A lift's belt leaves its mast, passes an idler, wraps a drive pulley and returns over a second idler. We need the frame that holds the idlers between the lift's carriage and the drive housing.

Datum: centre of the carriage face, x along the mast. The housing's face lies 18 mm out. Idler axes are at x ±24.85, 4.35 mm out, across the mast. Idlers are 24 mm in diameter and 16 mm wide with shims, on 5 mm steel pins, 40 mm long. Four M4 screws pass from housing to carriage at x ±38, 14 mm either side of the centre line. Two 3 mm dowels, at x ±31 and +14 mm, must locate both neighbours. Carriage and housing are 88 mm long; the housing is 42 mm wide. Belt pull peaks at 78 N. 100 a year.

The frame is a flat plate with one window, 88 × 42 × 18 mm, milled from 6061-T6. The window is 77 × 16 mm with 3.2 mm corners. It fits the idlers with their shims, and leaves the belt free to pass between them to the pulley.

The drive's 78 N comes on top of the belt's own tension. With that set to 78 N too, neither run goes slack, and the tighter one reaches at most 156 N. The belt turns through a right angle at each idler, so a pin carries up to 1.41 × 156 = 220 N. The 13 mm walls on both sides support it over 12 mm each: 110/(5 × 12) = 1.8 MPa. The pin holes are reamed through at 4.98 mm, so the pins are pressed in and need no clips. The thinnest wall, between pin and carriage face, is 1.9 mm.

The dowel holes are tight and go right through. One 26 mm pin in each stands out 4 mm at both faces and locates carriage and housing from the same hole. The M4 screws have plain clearance holes.

The part in build123d (millimetres):

```python
"""Idler frame. The origin is on the mast's centre line, 28 mm behind the centre of the carriage face; the housing lies toward -Y."""

from collections import namedtuple
from build123d import *

BELT_BACK = 1.3
PULLEY_R = 11.55
DOWEL_D, DOWEL_REACH, DOWEL_FIT = 3, 4, 0.02  # ISO 2338: pressed into one piece, a push fit in the other
BLOCK_H = 42
BLOCK_TOP = BLOCK_H / 2
PULLEY_Y = -7.5
BELT_OUT = PULLEY_Y - PULLEY_R - BELT_BACK
Z_CARRIAGE_L = 88
FACE_Y = -28
FRAME_Y = -46
HOUSING_BOLT, HOUSING_DOWEL_X = (38, 14), 31
IDLER_D = 24
IDLER_BEARING = (5, 16, 5)
IDLER_PIN_GRIP = 0.02
IDLER_X, IDLER_Y = PULLEY_R + BELT_BACK + IDLER_D / 2, BELT_OUT - IDLER_D / 2
IDLER_WAY_W = 16
IDLER_WAY_X = (9, 38.5)
YM = (0, -1, 0)
ZP = (0, 0, 1)
PITCH = {2: 0.4, 2.5: 0.45, 3: 0.5, 4: 0.7, 5: 0.8, 6: 1}
CLEARANCE = {2: 2.4, 3: 3.4, 4: 4.5, 5: 5.5}
POINT, LEAD_IN, EDGE = 0.3, 0.4, 0.5  # a drill's point for each mm of diameter; chamfer at a seat's mouth; corner radius of blocks
HIGH = (Align.CENTER, Align.CENTER, Align.MAX)
BOTH = (-1, 1)
Holes = namedtuple("Holes", "kind way spots d depth through", defaults=[False])  # way: out of the face; kind: drill, flat, sink, tap, ream, bore


def clear(way, spots, size, depth):
    return [Holes("drill", way, spots, CLEARANCE[size], depth, True)]


def dowelled(way, spots, tight=False, through=0):
    """Reamed seats of dowel pins: blind, or through a piece of that thickness."""
    depth = through or DOWEL_REACH + (0 if tight else 0.5)
    return [Holes("ream", way, spots, DOWEL_D + (-DOWEL_FIT if tight else DOWEL_FIT), depth, bool(through))]


def pilot(holes):
    """Diameter and depth of the drilling under a tapped or reamed hole."""
    if holes.kind == "tap":
        return round(holes.d - PITCH[holes.d], 2), holes.depth + 2 * PITCH[holes.d]
    return round(holes.d - 0.2, 1), holes.depth + 1


def cut(table):
    """Sinks a table of holes into the part that is being built."""
    for holes in table:
        radius = holes.d / 2
        with Locations(*[Plane(spot, z_dir=holes.way) for spot in holes.spots]):
            if holes.kind == "sink":
                Cone(0, radius, radius, align=HIGH, mode=Mode.SUBTRACT)
                continue
            Cylinder(radius, holes.depth, align=HIGH, mode=Mode.SUBTRACT)
            if holes.kind in ("ream", "bore"):
                Cone(radius, radius + LEAD_IN, LEAD_IN, align=HIGH, mode=Mode.SUBTRACT)
            if not holes.through and holes.kind in ("drill", "tap", "ream"):
                d, depth = (holes.d, holes.depth) if holes.kind == "drill" else pilot(holes)
                Cylinder(d / 2, depth, align=HIGH, mode=Mode.SUBTRACT)
                with Locations((0, 0, -depth)):
                    Cone(0, d / 2, POINT * d, align=HIGH, mode=Mode.SUBTRACT)


def across_y(y):
    """A plane at y on which a sketch's first coordinate is x and its second z; its normal is -Y."""
    return Plane.XZ.offset(-y)


def housing_bolts(y):
    return [(i * HOUSING_BOLT[0], y, k * HOUSING_BOLT[1]) for i in BOTH for k in BOTH]


def housing_dowels(y):
    return [(k * HOUSING_DOWEL_X, y, HOUSING_BOLT[1]) for k in BOTH]


IDLER_SPOTS = [(k * IDLER_X, IDLER_Y, BLOCK_TOP) for k in BOTH]
IDLER_FRAME_HOLES = [*clear(YM, housing_bolts(FRAME_Y), 4, FACE_Y - FRAME_Y), *dowelled(YM, housing_dowels(FRAME_Y), True, FACE_Y - FRAME_Y),
                     Holes("ream", ZP, IDLER_SPOTS, IDLER_BEARING[0] - IDLER_PIN_GRIP, BLOCK_H, True)]
holes = IDLER_FRAME_HOLES

with BuildPart() as frame:
    with BuildSketch(across_y(FACE_Y)):
        RectangleRounded(Z_CARRIAGE_L, BLOCK_H, EDGE)
        RectangleRounded(2 * IDLER_WAY_X[1], IDLER_WAY_W, 3.2, mode=Mode.SUBTRACT)
    extrude(amount=FACE_Y - FRAME_Y)
    cut(holes)

result = frame.part
```
